- Body of an oil-filled underwater thruster. Datum: its front face; distances run aft.
- Front cap: M50 × 1 spigot, 16 mm long, with an O-ring in a 51 mm bore over the first 7 mm.
- Motor stator: 48 mm across, at 24–64; windings reach 69.
- Ball bearing 10 × 26 × 8 at 74–82. It takes 100 N of thrust either way.
- Behind it, a 3 mm plate and a round 40 mm drive share two M3 screws 34 mm apart. Motor leads pass at radius 17.5 mm.
- Tail cap: M50 × 1 spigot, 14 mm long, shoulder at 141. It clamps a 48 mm diaphragm rim, 1.6 mm thick, and a 1 mm washer.
- At 114: an M10 × 1 cable gland, and opposite it an M4 oil screw.
- Band clamps hold a 56 mm outside at 13–102.
- Motor torque 1.4 N m. Oil 0.15 bar above the sea, to 500 m.
- 160 a year.

Oil balances the sea, so the wall needs to carry only threads and clamps. It is turned from 6061 and anodised, which is light and leads the motor's heat away.

A web at 72–82 divides the bore. The stator goes in from the front and is bonded in a 48.05 mm bore, with 4 mm of wall round it. The bearing, its plate and the drive go in from the tail.

The bearing sits against a shoulder in the web. Its seat is 7.80–7.85 mm deep, drawn at 7.825, because bearings of normal class may be up to 0.12 mm narrow. A seat of 7.95 mm would pinch a full 8 mm ring, but a 7.88 mm ring would lie 0.07 mm below the web's face, and thrust could shift it that far. As it is, every ring stands 0.03–0.20 mm proud, and the plate pinches it, so it is held both ways. The web also has the two M3 threads and a 5 mm hole for the leads.

Round the drive the bore narrows to 42 mm. The thicker wall there leaves 5 mm of thread under the gland's spot-faced seat. A step at 124.4 takes the diaphragm's rim.

The model, in FreeCAD:

```python
"""Thruster housing. The rear bearing takes the thrust both ways, between a shoulder in the web and its plate.

The front face lies on z = 0, and z runs aft. Constants named _S count from 84 mm ahead of that face.
"""

import FreeCAD as App
import Part
from FreeCAD import Vector

BODY_D = 56
HOUSING_S, TAIL_S, TAIL_SPIGOT = 84, 225, 14
CAP_THREAD = 50
SEAL_BORE = 51
REAR_BEARING_S = 158
STATOR_S = 108
STATOR_D = 48
STATOR_L = 40
WEB_S, DRIVE_BORE, DRIVE_PITCH, LEAD_R = 156, 42, 34, 17.5
RETAINER_S = REAR_BEARING_S + 8
PINCH = 0.175  # a full ring stands this proud of the web, and one 0.12 narrower still 0.055; keep the seat 7.80 to 7.85 deep
BOOT_S = 198
BOOT_SEAT = 26
FILL_SEAT = 25  # seat of the oil screw
RIM_T = 1.6
SLIP_T = 1
BEARINGS = {6000: (10, 26, 8, 15.1), 6001: (12, 28, 8, 17.1), 6804: (20, 32, 7, 23.8), 6805: (25, 37, 7, 28.8), 6902: (15, 28, 7, 19.2)}
SEAT_PLAY = 0.01  # bores in which a bearing's outer ring slides are this much over size, H7


def section(points):
    """Half section of a round piece, as (diameter, z)."""
    corners = [Vector(d / 2, 0, z) for d, z in points]
    return Part.Face(Part.makePolygon(corners + corners[:1]))


length, stator, web, bearing, back = (s - HOUSING_S for s in (TAIL_S, STATOR_S + STATOR_L, WEB_S, REAR_BEARING_S, RETAINER_S - PINCH))
step, bore = length - TAIL_SPIGOT - SLIP_T - RIM_T, BEARINGS[6000][1] + SEAT_PLAY  # the diaphragm's rim lies on the step
housing = section([
    (SEAL_BORE + 1, 0), (BODY_D - 1, 0), (BODY_D, 0.5), (BODY_D, length - 0.8), (BODY_D - 1.6, length), (CAP_THREAD + 1, length), (CAP_THREAD, length - 0.5),
    (CAP_THREAD, step + 3), (CAP_THREAD + 0.4, step + 3), (CAP_THREAD + 0.4, step), (DRIVE_BORE, step), (DRIVE_BORE, back), (bore + 1, back), (bore, back - 0.5),
    (bore, bearing), (22, bearing), (22, web), (STATOR_D - 2.4, web), (STATOR_D - 2.4, stator), (STATOR_D + 0.05, stator), (STATOR_D + 0.05, 20),
    (CAP_THREAD + 0.4, 20), (CAP_THREAD + 0.4, 17), (CAP_THREAD, 17), (CAP_THREAD, 8), (SEAL_BORE, 7.5), (SEAL_BORE, 1.5),
]).revolve(Vector(0, 0, 0), Vector(0, 0, 1), 360)

aft, out, fill_out = Vector(0, 0, 1), Vector(1, 0, 0), Vector(-1, 0, 0)
boot = Vector(BOOT_SEAT, 0, BOOT_S - HOUSING_S)
fill = Vector(-FILL_SEAT, 0, BOOT_S - HOUSING_S)
holes = [
    Part.makeCylinder(1.5, back - web, Vector(0, -DRIVE_PITCH / 2, web), aft),  # M3
    Part.makeCylinder(1.5, back - web, Vector(0, DRIVE_PITCH / 2, web), aft),
    Part.makeCylinder(2.5, back - web, Vector(LEAD_R, 0, web), aft),  # motor leads
    Part.makeCylinder(9, 5, boot, out),
    Part.makeCylinder(5, 8, boot, -out),  # M10 x 1
    Part.makeCylinder(4, 5, fill, fill_out),
    Part.makeCylinder(2, 6, fill, -fill_out),  # M4, to fill with oil
]
for hole in holes:
    housing = housing.cut(hole)

result = housing
Part.show(result)
```
